Each of a mill-drill's two feed handwheels is plastic and needs a core that joins it to the feed screw. Distances run outward from the core's inner face.
- Screw: 9.96 mm journal with a 3 × 3 × 18 mm key centred at 12 mm, standing 1.2 mm out of the shaft.
- Inner face: runs with the screw against a thrust washer or bearing ring, and takes 500 N.
- Outer end at 27 mm: two thin M8 nuts and a 16 mm washer hold it endwise.
- Dial: 22 mm bore, from 0.2 to 15.8 mm, turned by hand on the core to set zero. A leaf spring in the dial drags on the core and holds the setting.
- Handwheel: moulded round the core from 16 to 26.7 mm. It must neither turn nor pull off.
- Hand torque: 500 N × (0.24 mm for the lead + 0.15 × 15 mm for friction) = about 1.25 N·m.
- Oil and swarf; 6,000 a year.

The screw's thrust passes through this core from nut to bearing, so it is steel, and the plastic wheel carries only the hand's forces. Free-cutting steel suits a small part turned from bar 6,000 times a year. The keyway is broached and the surface blackened.

The inner 16 mm are 21.9 mm in diameter, an easy fit for the dial, with a chamfer that leads it on. The outer end is a 16 mm neck, to be knurled so that the wheel cannot turn on it.

A groove 3 mm wide beside the shoulder keeps the wheel from sliding off. It goes down only to 15 mm, because the keyway lies beneath it: 0.9 mm of steel remains over the keyway's corners. Even there 500 N gives only about 500/94 mm² = 5 MPa.

The length of 27 mm leaves the core 0.3 mm proud of the plastic, so the washer bears on steel.

The part in build123d (millimetres):

```python
"""Wheel hub."""

from collections import namedtuple
from functools import cache
from build123d import *

CUT = Mode.SUBTRACT
Key = namedtuple("Key", "width high length seat way")  # DIN 6885 A; seat and way: how deep it lies in shaft and hub
JOURNAL_D = 10
WHEEL_KEY = Key(3, 3, 18, 1.8, 1.4)
WHEEL_HUB_D = 22
WHEEL_HUB_L = 27
INSERT_D = 16
INSERT_GROOVE_D = 15
INSERT_Z = 16


def out(distance):
    return Pos(0, 0, distance)


def shifted(places, distance):
    return [place * out(distance) for place in places]


def outline(points, plane=Plane.XY):
    """A polygon; a third number at a corner is its radius."""
    with BuildSketch(plane) as sketch:
        with BuildLine():
            Polyline([p[:2] for p in points], close=True)
        make_face()
        for u, v, *radius in points:
            if radius and radius[0]:
                fillet(sketch.vertices().sort_by_distance((u, v, 0))[0], radius[0])
    return sketch.sketch


def block(x0, x1, y0, y1, z0, z1, mode=Mode.ADD):
    with Locations(((x0 + x1) / 2, (y0 + y1) / 2, (z0 + z1) / 2)):
        Box(abs(x1 - x0), abs(y1 - y0), abs(z1 - z0), mode=mode)


def turn(points, mode=Mode.ADD):
    """Revolves an outline of (radius, z)."""
    revolve(outline(points, Plane.XZ), Axis.Z, mode=mode)


def rod(d, z0, z1, places=(Pos(),), mode=Mode.ADD):
    with Locations(*shifted(places, (z0 + z1) / 2)):
        Cylinder(d / 2, abs(z1 - z0), mode=mode)


def bore(d, z0, z1, places=(Pos(),)):
    rod(d, z0, z1, places, CUT)


def keyway(bore_d, key, z0, z1, play=0):
    block(0, bore_d / 2 + key.way, -(key.width + play) / 2, (key.width + play) / 2, z0, z1, CUT)


@cache
def make_wheel_hub():
    """The handwheel is moulded over its grooved end, drawn plain here but to be knurled first; the dial turns on the other."""
    seat, neck, groove = WHEEL_HUB_D / 2 - 0.05, INSERT_D / 2, INSERT_GROOVE_D / 2
    with BuildPart() as hub:
        turn([(0, 0), (seat - 0.5, 0), (seat, 1), (seat, INSERT_Z), (groove, INSERT_Z), (groove, INSERT_Z + 3), (neck, INSERT_Z + 3), (neck, WHEEL_HUB_L), (0, WHEEL_HUB_L)])
        bore(JOURNAL_D, 0, WHEEL_HUB_L)
        keyway(JOURNAL_D, WHEEL_KEY, 0, WHEEL_HUB_L)
    return hub.part


result = make_wheel_hub()
```
